In a toy car's overload clutch, this hub takes up to 0.23 N m from the end of a 3.5 mm hexagon steel shaft and passes it to two acetal pawls, which a spring between them pushes apart along one diameter. Measured outward from the shaft's end face, the pawls are 7.8 mm wide and lie from 1.6 to 7.1 mm; they slide in and out by about 1 mm as they jump the notches of a surrounding cup 7.2 mm deep, whose crests stand at 9 mm radius and whose mouth, level with the shaft's end face, has a recess 21.8 mm across and 1.5 mm deep that must be kept centred. The clutch is greased, is never serviced, and 200,000 hubs are needed a year.

The hub has to grip a small hexagon and guide two sliding pawls, so I mould it in nylon, which is tough and runs well against acetal.

- The socket is 7.5 mm deep and 0.08 mm tighter than the shaft, with a lead-in. At 0.23 N m the pressure at the hexagon's corners is about 15 MPa, which nylon bears. The socket is blind, so the shaft's end sets the hub's place when it is pressed on.
- A flange of 21.6 x 1.5 mm fills the cup's recess with 0.1 mm of play all round and keeps the cup centred.
- The fork stands to 7.1 mm at a radius of 8.85 mm, just inside the crests. Its 8.1 mm slot gives the pawls 0.3 mm of play.
- Pockets in the fork's two cheeks thin their middles from 4.8 mm to walls of less than 2 mm. The cheeks' ends stay solid, up to 3.2 mm thick, and may sink a little; that widens the slot there, and doesn't pinch the pawls.

The model, in build123d:

```python
"""Clutch hub. It is pressed on until the shaft meets the end of its socket. Its fork drives the two pawls."""

import math
from build123d import *

DRAFT = 1
PLAY = 0.2
SHAFT_AF = 3.5
SHAFT_HUB = 7.4
CUP_DEPTH = 7.2
NOTCH_R = 9
PAWL_W = 7.8
CLUTCH_FLANGE_D, CLUTCH_FLANGE_T, CLUTCH_SOCKET = 21.6, 1.5, 7.5


def sin(angle):
    return math.sin(math.radians(angle))


def cos(angle):
    return math.cos(math.radians(angle))


def tan(angle):
    return math.tan(math.radians(angle))


def post(x, y, root, tip, d, draft=DRAFT):
    """A boss, peg or cored hole along z: d across at its tip, wider toward its root."""
    plane = Plane((x, y, root), x_dir=(1, 0, 0), z_dir=(0, 0, tip - root))
    return Solid.make_cone(d / 2 + abs(tip - root) * tan(draft), d / 2, abs(tip - root), plane) if draft else Solid.make_cylinder(d / 2, abs(tip - root), plane)


def lead_in(x, y, mouth, way, d, size=0.3):
    """The chamfer at the mouth of a hole d across, which runs up (way 1) or down along z."""
    return post(x, y, mouth, mouth + way * (size + 0.2), d - 0.4, 45)


def pad(x0, x1, y0, y1, root, tip, r=0.0, draft=DRAFT):
    """A rib, block or pocket along z: x0 to x1 by y0 to y1 at its tip, wider toward its root."""
    grow = abs(tip - root) * tan(draft)
    return Solid.make_loft([rectangle(x0 - more, x1 + more, y0 - more, y1 + more, z, r and r + more) for z, more in ((root, grow), (tip, 0))], ruled=True)


def rectangle(x0, x1, y0, y1, z, r=0.0):
    return outline([(x0, y0, r), (x1, y0, r), (x1, y1, r), (x0, y1, r)], z)


def turned(profile):
    """A solid of revolution about z from (radius, z) corners."""
    return Solid.revolve(Face(Wire.make_polygon([(r, 0, z) for r, z in profile])), 360, Axis.Z)


def prism(corners, z0, z1, plane=Plane.XY):
    """A polygon in the plane, from z0 to z1 along its normal."""
    return Solid.extrude(plane * Face(Wire.make_polygon([(x, y, z0) for x, y in corners])), plane.z_dir * (z1 - z0))


def notch(x0, x1, y, width, mouth, floor, lead=0.6):
    """A drafted slot along x that opens upward, with a lead-in."""
    half = width / 2 + (mouth - lead - floor) * tan(0.5)
    side = [(width / 2, floor), (half, mouth - lead), (half + lead + 0.1, mouth + 0.1)]
    return prism([(y + out, z) for out, z in side] + [(y - out, z) for out, z in side[::-1]], x0, x1, Plane.YZ)


def hexagon(af, z):
    return Wire.make_polygon([(af / 2 / cos(30) * cos(a), af / 2 / cos(30) * sin(a), z) for a in range(0, 360, 60)])


def around(shape, count, start=0):
    return [shape.rotate(Axis.Z, start + k * 360 / count, transform=True) for k in range(count)]


def outline(corners, z):
    """A closed outline from corners (x, y) or (x, y, radius)."""
    bends = []
    for a, b, c in zip(corners[-1:] + corners[:-1], corners, corners[1:] + corners[:1]):
        at = Vector(b[0], b[1], z)
        back, on = ((Vector(p[0], p[1], z) - at).normalized() for p in (a, c))
        reach = b[2] / tan(back.get_angle(on) / 2) if len(b) > 2 and b[2] else 0
        bends.append((at + back * reach, -back, at + on * reach))
    edges = []
    for (start, way, end), following in zip(bends, bends[1:] + bends[:1]):
        edges += [Edge.make_tangent_arc(start, way, end)] if start != end else []
        edges.append(Edge.make_line(end, following[0]))
    return Wire(edges)


def hex_bore(mouth, end, more):
    """A seat for the hexagon shaft, larger than it by more, with a lead-in."""
    seat = Solid.extrude(Face(hexagon(SHAFT_AF + more, mouth)), (0, 0, end - mouth))
    return [seat, lead_in(0, 0, mouth, math.copysign(1, end - mouth), SHAFT_AF, 0.6)]


PAWL_Z = (CLUTCH_FLANGE_T + PLAY / 2, CUP_DEPTH - PLAY / 2)

half, top = (PAWL_W + 0.3) / 2, PAWL_Z[1]
with BuildPart() as hub:
    add([post(0, 0, 0, CLUTCH_FLANGE_T, CLUTCH_FLANGE_D, 0), post(0, 0, 0, -CLUTCH_SOCKET, SHAFT_HUB - 0.3)])
    add(turned([(0, CLUTCH_FLANGE_T), (NOTCH_R - 0.15, CLUTCH_FLANGE_T), (NOTCH_R - 0.21, top - 0.4), (NOTCH_R - 0.6, top), (0, top)]))
    add(notch(-NOTCH_R, NOTCH_R, 0, 2 * half, top, CLUTCH_FLANGE_T, 0.4), mode=Mode.SUBTRACT)
    add(around(pad(-3, 3, half + 1.4, NOTCH_R - 2, top, CLUTCH_FLANGE_T, 0.5), 2), mode=Mode.SUBTRACT)  # thins the middle of the fork's cheeks
    add(hex_bore(-CLUTCH_SOCKET, 0, -0.08), mode=Mode.SUBTRACT)

result = hub.part
```
